A portable ramp is carried by handles on steel rings. This piece ties one ring to the underside of the ramp's side rail.

- Datum: y inward from the ramp's outer edge, z from the rail's underside.
- The rail's lower flange spans y = 2 to 20 and is 1.3 mm thick, with two 4.1 mm holes 26 mm apart at y = 12. They can be reached from below only.
- The ring is of 4 mm wire, 54 mm wide inside. It must hang just outside the edge and swing freely from hanging down to pulling outward.
- A hand's 250 N is shared by two rings: 125 N here.
- It lies in the wet and must not scratch the rail.

Four per ramp, 8,000 a year.

A ring that is pulled in changing directions wants a flexible anchor, and fabric won't mark the rail. I use 50 mm polyester webbing, 1.5 mm thick, which fits the 54 mm ring with 2 mm at each side.

The strip is doubled round the wire, with an inside radius of 2.25 mm so the ring turns freely. The loop holds the ring's bar 9.5 mm outside the edge and 12 mm below the rail. Beside the holes the two plies carry 125 / (2 × 41.8 × 1.5) = 1.0 MPa, so strength is no issue; the width serves to keep the ring straight.

Both plies run back under the flange to y = 22, 10 mm past the holes' centres, so the fastenings don't tear out. Two 4.1 mm holes through both plies take blind rivets, set from below over large washers. Laser cutting seals the ends.

The part in OpenSCAD (millimetres):

```openscad
// Anchor tab. 50 mm webbing, doubled round a ring.

$fn = 96;

WEB_W = 50;
WEB_T = 1.5;
PLY_GAP = 0.1;
RING_Y = -9.5;
RING_Z = -12;
LOOP_R = 1.5 * WEB_T;
TAB_DOWN = 42;
TAB_UP = 52;
TAB_R = 3;
TAB_END = 22;
HOLE_D = 4.1;
HOLE_Y = 12;
TAB_RIVET_PITCH = 26;

eps = 0.01;

// Point at an offset to the left of a station [x, y, heading].
function beside(station, offset) = [
    station[0] - offset * sin(station[2]),
    station[1] + offset * cos(station[2])
];

// Stations along one step: a length, or [angle to the left, inside radius].
function run(at, step, thickness) =
    is_list(step)
    ? let (
        radius = sign(step[0]) * (step[1] + thickness / 2),
        centre = beside(at, radius),
        n = ceil($fn * abs(step[0]) / 360)
      )
      [for (i = [1:n])
          let (way = at[2] + step[0] * i / n)
          [each beside([centre[0], centre[1], way], -radius), way]]
    : [[at[0] + step * cos(at[2]), at[1] + step * sin(at[2]), at[2]]];

// Stations along all steps from the i-th on.
function walk(at, steps, thickness, i = 0) =
    i == len(steps)
    ? []
    : let (stations = run(at, steps[i], thickness))
      concat(stations, walk(stations[len(stations) - 1], steps, thickness, i + 1));

// Section of a folded strip. Steps along its middle.
module folded(start, heading, steps, thickness) {
    at = [start[0], start[1], heading];
    stations = concat([at], walk(at, steps, thickness));
    half = thickness / 2;
    polygon(concat(
        [for (s = stations) beside(s, half)],
        [for (i = [len(stations) - 1:-1:0]) beside(stations[i], -half)]
    ));
}

// Out from under the rail, down, round the ring and back.
function tab_steps() =
    let (
        down = TAB_DOWN,
        up = TAB_UP,
        loop = LOOP_R + WEB_T / 2,
        bend = TAB_R + WEB_T / 2,
        fall = (-WEB_T / 2 - RING_Z - loop * cos(down) - bend * (1 - cos(down))) / sin(down),
        rise = (-1.5 * WEB_T - PLY_GAP - RING_Z + loop * cos(up) - bend * (1 - cos(up))) / sin(up),
        upper = TAB_END - RING_Y + (loop - bend) * sin(down) - fall * cos(down),
        lower = TAB_END - RING_Y - (loop + bend) * sin(up) - rise * cos(up)
    )
    [upper, [TAB_DOWN, TAB_R], fall, [180 + TAB_UP - TAB_DOWN, LOOP_R], rise, [-TAB_UP, TAB_R], lower];

module tab() {
    plies = 2 * WEB_T + PLY_GAP;
    difference() {
        rotate([90, 0, 90])
            linear_extrude(WEB_W, center = true)
                folded([TAB_END, -WEB_T / 2], 180, tab_steps(), WEB_T);
        for (side = [-1, 1])
            translate([side * TAB_RIVET_PITCH / 2, HOLE_Y, -plies - eps])
                cylinder(d = HOLE_D, h = plies + 2 * eps);
    }
}

tab();
```
